A motor rotor of 8 kg turns at 4500 rpm and must be balanced in two planes. One disc closes each end of its magnet-carrying core; 12,000 a year.

- Shaft seat: 40.08 mm, steel. At the front, a 45 mm shaft collar stands 6 mm from the core, and the disc fills that space.
- The core is 82.4 mm across. Its magnets lie between 38 and 42 mm from the axis and must not creep out endwise.
- The finished rotor passes through an 86 mm bore.
- Correction mass is added in small amounts at any angle and must stay put at speed.
- The disc must not short-circuit the magnets' field.
- It stays tight on the shaft when 100 K hotter.
- The same piece serves both ends.

The disc has to be non-magnetic and full of pockets, which suggests die-cast aluminium. Twelve pockets open away from the core take balancing putty, about 0.5 cm³ each. Their outer wall holds the putty in against the spin, and 3 mm ribs keep it at its angle.

At 82 mm across, the disc covers the inner 3 mm of the magnets' 4 mm height, so they can't move out, and it clears the 86 mm bore. It is 6 mm thick at hub and rim, with a 2.5 mm web between. The hub is solid out to about 25 mm from the axis, so the 45 mm collar bears on full metal.

The back face and the 40 mm bore are turned in one chucking, which keeps them square. The grip is 0.08 mm. A rise of 100 K takes 0.04 mm of it, and half remains.

The model, in FreeCAD:

```python
"""Balancing disc."""

import math

import FreeCAD as App
import Part
from FreeCAD import Vector

STOCK = 0.5  # on cast faces that are machined
CAST_FILLET = 1  # inside corners of die castings
LEAD = 0.5  # lead-in chamfers
CORE_SEAT_D = 40
DISC_D, DISC_T, DISC_WEB, DISC_POCKETS = 82, 6, 2.5, 12

ORIGIN, AXIS_Z = Vector(0, 0, 0), Vector(0, 0, 1)


def half_section(points):
    """(radius, z) points, to be revolved about Z."""
    corners = [Vector(r, 0, z) for r, z in points]
    return Part.Face(Part.makePolygon(corners + corners[:1]))


def closed(points, r=0):
    """Closes a turned contour onto the radius r."""
    return [(r, points[0][1]), *points, (r, points[-1][1])]


def balancing_disc_casting():
    """Its pockets take the balancing putty; it is fed through a skin across the bore."""
    bore, rim = CORE_SEAT_D / 2 - STOCK, DISC_D / 2
    pockets = half_section(
        [(bore + 6, DISC_T), (bore + 6.4, DISC_WEB), (rim - 3.9, DISC_WEB), (rim - 3.5, DISC_T)]
    ).revolve(ORIGIN, AXIS_Z, 360)

    # ribs between the pockets, with 5 degrees of draft
    foot = 3 / 2
    tip = foot - DISC_T * math.tan(math.radians(5))
    corners = [
        Vector(bore, -foot, DISC_WEB),
        Vector(bore, foot, DISC_WEB),
        Vector(bore, tip, DISC_WEB + DISC_T),
        Vector(bore, -tip, DISC_WEB + DISC_T),
    ]
    rib = Part.Face(Part.makePolygon(corners + corners[:1])).extrude(Vector(rim - bore, 0, 0))
    ribs = [rib.rotated(ORIGIN, AXIS_Z, i * 360 / DISC_POCKETS) for i in range(DISC_POCKETS)]
    pockets = pockets.cut(ribs)

    # every edge but those around the open top
    edges = [e for e in pockets.Edges if e.CenterOfMass.z < DISC_T - 0.1]
    pockets = pockets.makeFillet(CAST_FILLET, edges)

    casting = half_section(
        [(0, -STOCK), (rim, -STOCK), (rim - 0.3, DISC_T), (bore + 0.2, DISC_T), (bore - 0.2, DISC_WEB), (0, DISC_WEB)]
    ).revolve(ORIGIN, AXIS_Z, 360)
    return casting.cut(pockets)


DISC_BORE_CUT = [(CORE_SEAT_D / 2 + LEAD, 0), (CORE_SEAT_D / 2, LEAD), (CORE_SEAT_D / 2, DISC_T)]

disc = balancing_disc_casting()
# face off the stock below z = 0
disc = disc.cut(Part.makeCylinder(DISC_D, STOCK + 1, Vector(0, 0, -STOCK - 1)))
disc = disc.cut(half_section(closed(DISC_BORE_CUT)).revolve(ORIGIN, AXIS_Z, 360))

result = disc.removeSplitter()
Part.show(result)
```
